Please design the base runner for a transformer of up to 2,000 kg. Two carry each unit, so we need 1,000 a year.

Take the plinth's top as z = 0 and the unit's centre as origin. The runner lies along y and takes two M16 plinth bolts at x = 330, y = ±330. Spanners reach the nuts from the outer side, away from the centre. The tank's sides stand at y = ±285; its flat steel floor rests on the runner over y = ±273 and must be at least 80 above the plinth. The tank's heaviest load comes down at x = 314, y = ±150.

Crews may jack the unit under the runners' ends, about y = ±420. Stay within y = ±530, the outline of the cooling fins. It stands outdoors, in wet.

Half the unit, 9.8 kN, rests on each runner. A rolled steel channel 100 × 48 gives the height in one cut and needs only two holes. Its back lies at x = 300 and it opens outward, so the holes, 30 from the back, can be reached from the side.

It is 880 long, which brings its ends 155 beyond the tank and leaves room for a jack at y = 420. Jacked there, the bending moment is 4,900 × (420 − 136.5) = 1.39 kN·m. With a section modulus of about 39 cm³ that is 36 MPa, far below the 235 MPa yield of S235.

The holes are 18 for M16. The flange slopes 1 in 10 inside, so each nut needs a taper washer. That washer is at least 32 wide, and sets the holes' distance from the back: at 25 it would reach to 9 and ride on the root fillet, which ends only at 13. At 30 it reaches to 14 and seats on the slope. One 35 wide laps the fillet's last 0.5, where it rises by only 0.01. The channel is sawn, drilled, welded under the tank and painted with it.

The part in FreeCAD (millimetres):

```python
"""Skid, drawn about its own origin: x = 0 is the channel's back, SKID_X from the unit's centre, and z = 0 its mid height, SKID_H / 2 above the plinth."""

import FreeCAD as App
import Part
from FreeCAD import Vector

GAUGE = 660  # foundation holes, both ways
SKID_L, SKID_H, SKID_W, SKID_X, SKID_HOLE = 880, 100, 48, 300, 18
SKID_WEB, SKID_FLANGE, SKID_SLOPE = 5.3, 8.5, 0.1  # the section of channel 10, GB/T 706
SIDES = (-1, 1)


def bar(points, length):
    """A bar along y, centred, from a closed outline in x and z; a third number rounds that corner."""
    corners = [Vector(p[0], -length / 2, p[1]) for p in points]
    face = Part.Face(Part.makePolygon(corners + corners[:1]))
    solid = face.extrude(Vector(0, length, 0))
    for x, z, radius in (p for p in points if len(p) == 3):
        middle = Vector(x, 0, z)
        edges = [e for e in solid.Edges if e.CenterOfMass.distanceToPoint(middle) < 0.01]
        solid = solid.makeFillet(radius, edges)
    return solid


def skid_section():
    """Its flanges taper to rounded toes."""
    top, taper = SKID_H / 2, SKID_SLOPE * (SKID_W - SKID_WEB) / 2
    flange = [(SKID_WEB, top - SKID_FLANGE - taper, SKID_FLANGE), (SKID_W, top - SKID_FLANGE + taper, SKID_FLANGE / 2), (SKID_W, top), (0, top)]
    return flange + [(x, -z, *radius) for x, z, *radius in reversed(flange)]


skid = bar(skid_section(), SKID_L)
for s in SIDES:
    base = Vector(GAUGE / 2 - SKID_X, s * GAUGE / 2, -SKID_H / 2)
    skid = skid.cut(Part.makeCylinder(SKID_HOLE / 2, 2 * SKID_FLANGE, base))  # for M16 foundation bolts, whose taper washers clear the root fillet

result = skid
Part.show(result)
```
